Each rear arm of this quadcopter holds one motor, which lifts 15 N, and its end may rise 2.5 mm at most. With x forward from the midpoint of the motors, the left motor is at (-67, 90). The arm is clamped between two plates 6 mm apart by M3 screws at (12.5, 15.5), (16, 6) and (21.5, 0). The last is on the centre line and shared with the opposite arm, which meets this one there. The motor has M3 holes 16 to 19 mm apart across its centre and a shaft end that needs 6.8 mm. A printed guard snaps over the arm's end, and its solid nose begins 14 mm beyond the motor's axis. Bare motor leads may lie along the arm. The yearly need is 400, half of them left and half right.

From the outer screw to the motor is 109 mm, so full thrust bends the root with 15 × 109 = 1,635 N mm. Glass-epoxy doesn't short a chafed lead, and it is routed with the arm's length along the warp.

The shank tapers from 10.4 wide at the outer screw to 8.6 near the motor. At that screw's 3.2 hole the stress is 1,635 / (7.2 × 6² / 6) = 38 MPa, about a tenth of the laminate's strength. The motor lifts about 1.7 mm and the arm's tip about 2.1 mm.

The root turns in to the centre line and butts on its twin over 15.5 mm. The shared screw passes through a half hole in each, which keys the two. The outline is flat and has no top or bottom, so one shape turned over serves both sides.

The pad has lobes for three motor slots, 3.2 wide. The motor's fourth hole stays unused, because the pad has no lobe there.

CAD program (CadQuery, mm):

```python
"""Right rear arm, lying flat; turned over it is the left one. The origin is on the motor's axis, with x pointing outward along the arm."""

import math
import cadquery as cq

ARM_T = 6
ROOT_GAP = 0.05  # between the two roots of a pair of arms, which butt
M3_CLEAR = 3.2
MOTOR_X, MOTOR_Y = 67, 90
MID_POST = (12.5, 15.5)
REAR_ROOT, REAR_KEY = (16, 6), (21.5, 0)  # the inner screw, and the one shared with the opposite arm
REAR_HEEL, HEEL_BLEND = (10.5, 26), 3  # a rear arm's root turns in to the centre line between these x
SHANK_W, ROOT_W, TAPER_START = 8.6, 10.4, -31
PAD_FRONT = [(-15, SHANK_W / 2, 22), (-6.2, 10.7, 3.4), (0.2, 7.3, 6), (7.2, 11.3, 3.6)]
PAD_TIP = [(13.5, 4.4, 30), (21, 0, 1.6), (14.5, -6.2, 25)]  # the guard's nose stands one wall outside these corners
PAD_REAR = [(6.4, -10.7, 3.4), (-7, -SHANK_W / 2, 45)]
ARM_END, ARM_END_R = 13.9, 9  # the arm ends behind the guard's solid nose, which bears on its whole tip
SHAFT_HOLE = 6.8
MOTOR_PATTERN, MOTOR_SLOT_ANGLES = (16, 19), (45, 135, -45)  # 16 to 19 mm M3 motor pattern


def rounded(corners):
    """A sketch through corners (x, y, radius)."""
    points = [c[:2] for c in corners]
    outline = cq.Sketch().polygon([*points, points[0]])
    for x, y, radius in corners:
        if radius:
            outline = outline.vertices(cq.selectors.NearestToPointSelector((x, y, 0))).fillet(radius).reset()
    return outline


def arm_place(motor_x, post, side):
    """An arm's frame in plan: origin on its motor, x pointing away from its outer screw."""
    angle = math.degrees(math.atan2(MOTOR_Y - post[1], motor_x - post[0]))
    return cq.Location((motor_x, side * MOTOR_Y, 0), (0, 0, side * angle))


def motor_holes(slot_w):
    """Shaft clearance and the three screw slots of a motor seat."""
    near, far = (size / 2 for size in MOTOR_PATTERN)
    holes = cq.Workplane("XY").circle(SHAFT_HOLE / 2).extrude(ARM_T)
    for angle in MOTOR_SLOT_ANGLES:
        slot = (
            cq.Workplane("XY")
            .transformed(rotate=(0, 0, angle))
            .moveTo((near + far) / 2, 0)
            .slot2D(far - near + slot_w, slot_w)
            .extrude(ARM_T)
        )
        holes = holes.union(slot)
    return holes


def blunt_tip(end):
    """The corners at which the pad's two flanks are cut off at u = end, and rounded."""
    flanks = ((PAD_FRONT[-1], PAD_TIP[0]), (PAD_REAR[0], PAD_TIP[-1]))
    return [(end, a[1] + (b[1] - a[1]) * (end - a[0]) / (b[0] - a[0]), ARM_END_R) for a, b in flanks]


motor_x = -MOTOR_X
post = MID_POST
screws = [REAR_ROOT, REAR_KEY]
heel = REAR_HEEL

to_arm = arm_place(motor_x, post, -1).inverse
plan = cq.Workplane(cq.Plane(to_arm))
length = math.dist((motor_x, MOTOR_Y), post)
overrun = 30
far_w = ROOT_W + (ROOT_W - SHANK_W) * overrun / (length + TAPER_START)

outline = rounded([(-length - overrun, far_w / 2, 0), (TAPER_START, SHANK_W / 2, 100), *PAD_FRONT, *blunt_tip(ARM_END), *PAD_REAR,
                   (TAPER_START, -SHANK_W / 2, 100), (-length - overrun, -far_w / 2, 0)])
part = cq.Workplane("XY").placeSketch(outline).extrude(ARM_T)

# the heel, blended into the shank
part = part.union(plan.polyline([(heel[0], 0), (heel[0], -post[1]), (heel[1], 0)]).close().extrude(ARM_T))
heel_corner = (to_arm * cq.Location((heel[0], -post[1], ARM_T / 2))).toTuple()[0]
part = part.edges("|Z").edges(cq.selectors.NearestToPointSelector(heel_corner)).fillet(HEEL_BLEND)

# the root's end and its butting face
part = part.cut(plan.moveTo(heel[1] + overrun / 2, 0).rect(overrun, overrun).extrude(ARM_T))
part = part.cut(plan.moveTo(screws[0][0], (overrun - ROOT_GAP) / 2).rect(2 * overrun, overrun).extrude(ARM_T))

part = part.cut(plan.pushPoints([(x, -y) for x, y in (post, *screws)]).circle(M3_CLEAR / 2).extrude(ARM_T))
part = part.cut(motor_holes(M3_CLEAR))

result = part
```
